Above the ground rail of a tracked cart, the track returns on a second rail, a 25 mm square steel tube. This part carries that tube between two upright steel flanges whose inner faces are 104 mm apart, and ties the flanges together: they are pushed outward with up to 1.6 kN each, at the level of the tube's underside. M8 bolts come through the flanges from outside, 14 mm above the tube's underside and 60 mm to either side of the part's middle. Their inner ends cannot be reached with a spanner once the track is on. The track's links pass within 27 mm of the middle line, from 13 mm above the tube's underside upward, and drop mud. We build 600 a year.

A U of 2.5 mm S235 does both jobs: its floor carries the tube, which is welded on, and its sides stand against the flanges. The floor's top is the tube's underside, so it lies in the line of the outward push. But the flanges pull on the part only through their bolts, higher up, and that bends the sheet as well.

Two slots, 50 x 18 mm, let mud fall through beside the tube. Past them 96 mm of floor remains, and 1.6 kN over 240 mm² is only 7 MPa. The middle of the floor's thickness lies 1.25 mm below the push, which bends the floor with 2 N·m and adds 20 MPa. The sides bend far more: pushed 14 mm below its bolts, each flange tilts about them and presses on the side's top edge, so 1.6 kN gives up to 22.4 N·m at the holes. Beside its two holes each side has 125 mm of sheet, with a section modulus of 130 mm³, and bears up to 172 MPa. S235 yields at 235 MPa, so 2.5 mm holds; 2 mm would not.

Since no spanner reaches the inside, each side has two 10.5 mm holes for M8 clinch nuts, pressed in after plating. The sides rise 27 mm above the floor, which leaves almost 8 mm of metal over each hole. The part is 146 mm long, so the holes stand 13 mm from its ends. It is laser cut and folded twice.

CAD program (FreeCAD, mm):

```python
"""Bridge. Ties the two flanges together and carries the return rail, whose underside is z = 0; the flanges' bolts go into its clinch nuts."""

import FreeCAD as App
import Part
from FreeCAD import Vector

TRACK_HEIGHT = 211
SHEET = 3
THIN_SHEET = 2.5
ROLLER_Z = 31
ROLLER_D = 24
RAIL_SIZE = 25
RAIL_Z = ROLLER_Z + ROLLER_D / 2
RETURN_TOP = TRACK_HEIGHT - RAIL_Z
RETURN_Z = RETURN_TOP - RAIL_SIZE
STRUT_LENGTH = 146
STRUT_BOLT_SPAN = 120
STRUT_TOP = 170
CHEEK_SPAN = 116
CHEEK_BOLT_Z = 157
STRUT_WIDTH = CHEEK_SPAN - 2 * SHEET
BRIDGE_WIDTH = STRUT_WIDTH - 2 * SHEET
BRIDGE_WINDOW, BRIDGE_WINDOW_SPAN = (50, 18), 58
CLINCH_HOLE = 10.5


def rounded_block(width, base, top, length, radius):
    """A block along y, centred on x and y, with its two long bottom edges rounded."""
    block = Part.makeBox(width, length, top - base, Vector(-width / 2, -length / 2, base))
    edges = [e for e in block.Edges if abs(e.CenterOfMass.y) < 1e-6 and abs(e.CenterOfMass.z - base) < 1e-6]
    return block.makeFillet(radius, edges)


def channel(width, base, top, thickness, length):
    """A folded U that opens upward."""
    outside = rounded_block(width, base, top, length, 2 * thickness)
    inside = rounded_block(width - 2 * thickness, base + thickness, top, length, thickness)
    return outside.cut(inside)


def slot(x, length, width, base, height):
    """An upright slot cutter, long in y."""
    r = width / 2
    s = length / 2 - r
    a, b = Vector(x + r, -s, base), Vector(x + r, s, base)
    c, d = Vector(x - r, s, base), Vector(x - r, -s, base)
    wire = Part.Wire([
        Part.LineSegment(a, b).toShape(),
        Part.Arc(b, Vector(x, s + r, base), c).toShape(),
        Part.LineSegment(c, d).toShape(),
        Part.Arc(d, Vector(x, -s - r, base), a).toShape(),
    ])
    return Part.Face(wire).extrude(Vector(0, 0, height))


bridge = channel(BRIDGE_WIDTH, -THIN_SHEET, STRUT_TOP - RETURN_Z, THIN_SHEET, STRUT_LENGTH)

for x in (-BRIDGE_WINDOW_SPAN / 2, BRIDGE_WINDOW_SPAN / 2):  # mud falls through
    bridge = bridge.cut(slot(x, *BRIDGE_WINDOW, -THIN_SHEET - 1, THIN_SHEET + 2))

for y in (-STRUT_BOLT_SPAN / 2, STRUT_BOLT_SPAN / 2):
    start = Vector(-BRIDGE_WIDTH, y, CHEEK_BOLT_Z - RETURN_Z)
    bridge = bridge.cut(Part.makeCylinder(CLINCH_HOLE / 2, 2 * BRIDGE_WIDTH, start, Vector(1, 0, 0)))

result = bridge.removeSplitter()
Part.show(result)
```
